We need one half of the cover round a humanoid's shoulder drive. It fits on top of the left shoulder and, turned over, under the right one; 20 a year. Take the shoulder's centre as datum, x outward, y back, z up.

The drive and its ring lie along y, 82 mm across, from y = -43 to 44. The arm's hub turns behind them from y = 45. Inward, the cover must also hide the bracket and enter a round opening in the chest, 112 mm across about the x axis, in which it turns with the arm. The chest slopes, so the opening's rim lies at x = -107 at the bottom and at x = -139 on top; the chest's frame begins at x = -137. The hub plate at the bracket's inner end reaches out to x = -131. The other half meets this one at z = 0. The bracket offers two M3 threads in its flank at z = 22, at x = -75 and -110, y = 36. Visitors see it and touch it. It carries no load.

The cover has to join a drum about one axis to a neck about another, and 20 a year don't pay for a mould. I sinter it in PA12, then smooth and paint it white.

The drum has a radius of 46 mm and a 2.5 mm wall, which leaves 2.5 mm round the drive's ring. Its front is closed at y = -50 with a 6 mm round. Behind, it stops at y = 43.8, so the arm's hub runs 1.2 mm clear. The neck is a rounded rectangle as far as x = -100, where it opens into a round collar that turns in the chest's opening. The rectangle alone isn't safe to touch there: its flat sides leave 13 mm to the opening's rim, and its corners close that to 2 mm as the arm swings, which can crush a finger. It also stops at x = -128, short of the hub plate, and so ends 11 mm short of the rim on top. The collar is 54 mm in radius with the same 2.5 mm wall, which leaves an even 2 mm to the rim, too little for a finger. Its outer end is closed onto the neck, and it runs in to x = -135; it passes round the hub plate, whose corners lie 49 mm from the axis. The chest's frame lets it go no deeper, so on top it still ends 4 mm short of the rim. There the chest needs a lip round its opening, 56 mm in inner radius and 2.5 mm thick, out to x = -130, so that it covers the collar's last 5 mm. I ask the chest's designer for that lip, on the front and the back shell, and the designer of the cover's other half for the same collar. Until both are there, the shoulder isn't safe to touch.

Two bosses reach down to the bracket's flank. Each has a 2.5 mm floor under the screw head and a 7.2 mm well, so the screws go in from outside and the heads lie deep. The inner well's mouth slips under the chest's rim as the arm swings, and a small child's finger could enter it, so a rubber plug, trimmed flush, closes it. The other half has the same well, and I ask its designer for the same plug; without it the shoulder isn't safe to touch either. The edge ends at z = 0.3, half of a 0.6 mm seam that hides small differences between the halves.

CAD program (FreeCAD, mm):

```python
"""Shoulder cap A."""

import math
import FreeCAD as App
import Part
from FreeCAD import Vector

CLEAR = 3.4
SUNK = 6.2  # counterbores
PLATE = 8  # thickness of the links' plates
X, Y = Vector(1, 0, 0), Vector(0, 1, 0)
SHOULDER_FACE = 36
WALL = 2.5
SEAM = 0.6
BOSS_FLOOR = 2.5
OUTWARD = App.Placement(Vector(), App.Rotation(X, 90))
ARM_BARREL = 46
SHOULDER_NECK = [(-128, -43, 43, -51, 51, 3, 0), (-70, -41, 41, -51, 48, 3, 0), (-10, -42, 42, -51, 45, 3, 0)]
SHOULDER_COLLAR = (54, -135, -100)  # radius, inner and outer end; it turns in the chest's opening and leaves no room for a finger
SHOULDER_CAP_SCREWS = [(-75, 36), (-110, 36)]
FAR = 400


def spline(points, first, last):
    """A smooth cubic edge through points at the parameters 0, 1, 2 and so on, with the first and last derivatives given."""
    spans = len(points) - 1
    start, end = points[0] + first * (1 / 3), points[-1] - last * (1 / 3)
    sums = [p * 6 for p in points[1:-1]]
    sums[0] = sums[0] - start * 1.5
    sums[-1] = sums[-1] - end * 1.5
    weights = [3.5] + [4.0] * (spans - 3) + [3.5]
    for i in range(1, spans - 1):
        sums[i] = sums[i] - sums[i - 1] * (1 / weights[i - 1])
        weights[i] -= 1 / weights[i - 1]
    poles = [sums[-1] * (1 / weights[-1])]
    for i in range(spans - 3, -1, -1):
        poles = [(sums[i] - poles[0]) * (1 / weights[i])] + poles
    poles = [points[0], start] + poles + [end, points[-1]]
    curve = Part.BSplineCurve()
    curve.buildFromPolesMultsKnots(poles, [4] + [1] * (spans - 1) + [4], [float(k) for k in range(spans + 1)], False, 3)
    return curve.toShape()


def section(x, y0, y1, z0, z1, n, mid):
    """The outline across X at x: y0 to y1 wide at height mid, z0 to z1 high. n: 2 an ellipse, 3 full, 6 nearly square."""
    y, half, edges = (y0 + y1) / 2, (y1 - y0) / 2, []
    for high in (z1 - mid, z0 - mid):
        fine = []
        for k in range(401):
            t = k * math.pi / 400
            rise = abs(math.sin(t)) ** (2 / n) if 0 < k < 400 else 0
            fine.append((y + half * math.copysign(abs(math.cos(t)) ** (2 / n), math.cos(t)), mid + high * rise))
        run = [0]
        for a, b in zip(fine, fine[1:]):
            run.append(run[-1] + math.dist(a, b))
        points, i = [fine[0]], 0
        for k in range(1, 12):
            s = run[-1] * k / 12
            while run[i + 1] <= s:
                i += 1
            f = (s - run[i]) / (run[i + 1] - run[i])
            points.append([u + (v - u) * f for u, v in zip(fine[i], fine[i + 1])])
        points.append(fine[-1])
        way = Vector(0, 0, math.copysign(run[-1] / 12, high))
        edges.append(spline([Vector(x, p[0], p[1]) for p in points], way, way * -1))
    return Part.Wire(edges)


def even(rows):
    """Rows at even steps, on curves that pass through the given ones and never overshoot them."""
    gaps = [math.hypot(b[0] - a[0], max(abs(v - u) for u, v in zip(a[1:5], b[1:5]))) for a, b in zip(rows, rows[1:])]
    rates = [[(v - u) / h for u, v in zip(a, b)] for a, b, h in zip(rows, rows[1:], gaps)]
    slopes = [rates[0], *([2 * p * q / (p + q) if p * q > 0 else 0 for p, q in zip(a, b)] for a, b in zip(rates, rates[1:])), rates[-1]]
    out, count = [], min(max(round(sum(gaps) / 15), 16), 36)
    for i in range(count):
        s, k = i * sum(gaps) / (count - 1), 0
        while k < len(gaps) - 1 and s > gaps[k]:
            s, k = s - gaps[k], k + 1
        t, h = s / gaps[k], gaps[k]
        out.append([(1 + 2 * t) * (1 - t) ** 2 * a + t * (1 - t) ** 2 * h * p + t * t * (3 - 2 * t) * b + t * t * (t - 1) * h * q
                    for a, b, p, q in zip(rows[k], rows[k + 1], slopes[k], slopes[k + 1])])
    return out


def body(rows, at, wall=0.0, past=1.0):
    """A smooth solid through rows, or with wall the room inside it, which runs past the open ends."""
    if wall:
        near = [(rows[max(k - 1, 0)], rows[min(k + 1, len(rows) - 1)]) for k in range(len(rows))]
        rows = [(r[0], *(r[i] + wall * math.hypot(1, (b[i] - a[i]) / (b[0] - a[0])) * (1 if i % 2 else -1) for i in range(1, 5)), *r[5:]) for r, (a, b) in zip(rows, near)]
        rows[0] = (rows[0][0] - past, *rows[0][1:])
        rows[-1] = (rows[-1][0] + past, *rows[-1][1:])
    loft = Part.makeLoft([section(*r) for r in even(rows)], True, False, False, 8)
    return loft.transformed(at.toMatrix())


def rod(place, d, start, end):
    return Part.makeCylinder(d / 2, end - start, Vector(0, 0, start)).transformed(place.toMatrix())


def barrel(place, radius, start, end, edge):
    """A cylinder along the place's z whose far rim is rounded."""
    solid = Part.makeCylinder(radius, end - start, Vector(0, 0, start))
    rim = [e for e in solid.Edges if abs(e.CenterOfMass.z - end) < 0.001]
    return solid.makeFillet(edge, rim).transformed(place.toMatrix())


def hollow(outer, room, places):
    """A shell: the outer body less its room. At each place a boss stands on the frame, with a screw well from outside."""
    posts = [rod(p, SUNK + 4.5, 0, FAR / 2) for p in places]
    wells = [rod(p, CLEAR, -1, BOSS_FLOOR + 1).fuse(rod(p, SUNK + 1, BOSS_FLOOR, FAR / 2)) for p in places]
    return outer.cut(room.cut(posts)).cut(wells)


def shoulder_cap_posts():
    return [App.Placement(Vector(x, y, 22), App.Rotation()) for x, y in SHOULDER_CAP_SCREWS]


def shoulder_cap():
    axis, back = OUTWARD, SHOULDER_FACE + PLATE
    swing = App.Placement(Vector(), App.Rotation(Y, 90))
    radius, start, end = SHOULDER_COLLAR
    outer = barrel(axis, ARM_BARREL, -back, 50, 6).fuse(body(SHOULDER_NECK, OUTWARD)).fuse(rod(swing, 2 * radius, start, end))
    room = barrel(axis, ARM_BARREL - WALL, -back - 1, 50 - WALL, 3).fuse(body(SHOULDER_NECK, OUTWARD, WALL)).fuse(rod(swing, 2 * (radius - WALL), start - 1, end - WALL))
    return hollow(outer, room, shoulder_cap_posts()).cut(rod(axis, 116, -70, -back + 0.2))


shell = shoulder_cap()
side = Part.makeBox(4 * FAR, 4 * FAR, 2 * FAR, Vector(-2 * FAR, -2 * FAR, SEAM / 2))
shell = shell.common(side)

result = max(shell.Solids, key=lambda solid: solid.Volume)
Part.show(result)
```
